A rubber hardness gauge turns its pointer from a toothed rack on the measuring spindle. The rack must follow the spindle, yet keep knocks on the tip from the gears. Heights are from the spindle's cross pin at rest.

- Spindle: 3.95 mm, hardened stainless, dry. It rises 3 mm; in a knock it must run ahead of the rack that far.
- Pin: 2 mm, standing out at the back only. It is driven in after the rack is on, its 2.08 mm grooved half first.
- Spring, 5.5 mm outside: presses up at -4 mm with 2.6 N, holding the rack against the pin.
- Pinion: 14 teeth, module 0.3, 20°, shifted out 0.4 module. Its axis runs front to back, 5.23 mm left, at +1.57 mm.
- Bridge: 3.5 mm in front of the spindle's axis. At +10.5 mm a gear's 0.97 mm pivot can stand out of its back by 0.2 mm.
- Keep the spindle's 1.5 mm hole at +10.5 mm uncovered.
- Tooth load: up to 8 N.
- 8,000 a year.

To let the spindle run ahead, the rack is a separate sleeve that slides on it. Phosphor bronze runs dry on hardened steel, so the sleeve is turned from it, then slotted and toothed.

The pin works in a slot in the back wall. The spring holds the slot's lower end against the pin, and the pin has 3.7 mm of free run above, more than the 3 mm travel. The slot is 2.1 mm wide, which also keeps the teeth facing the pinion. That is too tight for driving in a 2.08 mm pin, so the slot ends in a 2.4 mm eye.

The bore is 4 mm, 0.05 mm over the spindle. The outside is 6.5 mm, which clears the bridge by 0.25 mm and leaves 0.57 mm of wall under the teeth. Once risen, the sleeve passes the pivot's end with only 0.05 mm to spare, and play in the bore can take half of that. A diameter turned 0.1 mm over size would take the rest and rub, so the sleeve, drawn 12 mm long, must be cut to 11 mm at its upper end. It then rises to +10 mm, just short of the pivot, and keeps all its tooth gaps, which end 10.7 mm up the sleeve.

Eleven tooth gaps span 9.4 mm. They cover the 3 mm rise and the 3.7 mm that the rack can run on downward. Even at 12 mm long, the sleeve ends below the spindle's hole.

CAD program (OpenSCAD, mm):

```openscad
// Rack. z = 0 is its lower end, 4 mm below the cross pin's axis at rest; +y is the back.
// DIAL_Z and RACK_Z are heights in the whole gauge.

$fn = 96;

DIAL_Z = 66;
EDGE = 0.3;
PIN_D = 2;
MODULE = 0.3;
PRESSURE_ANGLE = 20;
BACKLASH = 0.03;
SHIFT = 0.4;  // the rack's pinion is shifted out by this many modules
RACK_PINION_TEETH = 14;
WHEEL_TEETH = 58;
CENTRE_TEETH = 11;
RACK_D = 6.5;
RACK_GAPS = [-5:5];  // gaps counted from the pinion
RACK_LINE = RACK_D / 2 - MODULE;
RACK_EASE = 0.06;  // the pinion stands off by RACK_EASE, and a hairspring on the gears that it drives takes up the play
MESH = MODULE * (WHEEL_TEETH + CENTRE_TEETH) / 2;
RACK_PINION_R = MODULE * RACK_PINION_TEETH / 2;
TRAIN_ANGLE = acos((RACK_LINE + RACK_EASE + SHIFT * MODULE + RACK_PINION_R) / MESH);
RACK_PINION_AT = [-MESH * cos(TRAIN_ANGLE), -MESH * sin(TRAIN_ANGLE)];
BUSH_BORE = 4;
SLOT_W = 2.1;
SLOT_PLAY = (SLOT_W - PIN_D) / 2;
RACK_Z = 51.5;
RACK_L = 12;
RACK_PIN_H = 4;
RACK_LAG = 3.5;  // the pin is driven in through an eye at the slot's top
RACK_EYE_D = 2.4;
RACK_MIDDLE = DIAL_Z + RACK_PINION_AT[1] - RACK_Z;

slope = tan(PRESSURE_ANGLE);
eye = RACK_PIN_H + RACK_LAG;
gap = [for (h = [-1.25 * MODULE, 1.25 * MODULE])
    [-RACK_LINE - h, (PI * MODULE / 2 + BACKLASH) / 2 + h * slope]];

module tube() {
    rotate_extrude()
        polygon([
            [BUSH_BORE / 2, 0],
            [RACK_D / 2 - EDGE, 0],
            [RACK_D / 2, EDGE],
            [RACK_D / 2, RACK_L - EDGE],
            [RACK_D / 2 - EDGE, RACK_L],
            [BUSH_BORE / 2, RACK_L]
        ]);
}

module tooth_gap() {
    rotate([90, 0, 0])
        linear_extrude(2 * RACK_D, center = true)
            polygon([
                gap[0],
                gap[1],
                [gap[1][0], -gap[1][1]],
                [gap[0][0], -gap[0][1]]
            ]);
}

module slot() {
    translate([0, RACK_D, 0])
        rotate([90, 0, 0])
            linear_extrude(RACK_D)
                hull()
                    for (z = [RACK_PIN_H + SLOT_PLAY, eye])
                        translate([0, z])
                            circle(d = SLOT_W);
}

difference() {
    tube();
    for (i = RACK_GAPS)
        translate([0, 0, RACK_MIDDLE + i * PI * MODULE])
            tooth_gap();
    slot();
    translate([0, 0, eye])
        rotate([90, 0, 0])
            cylinder(d = RACK_EYE_D, h = 2 * RACK_D, center = true);
}
```
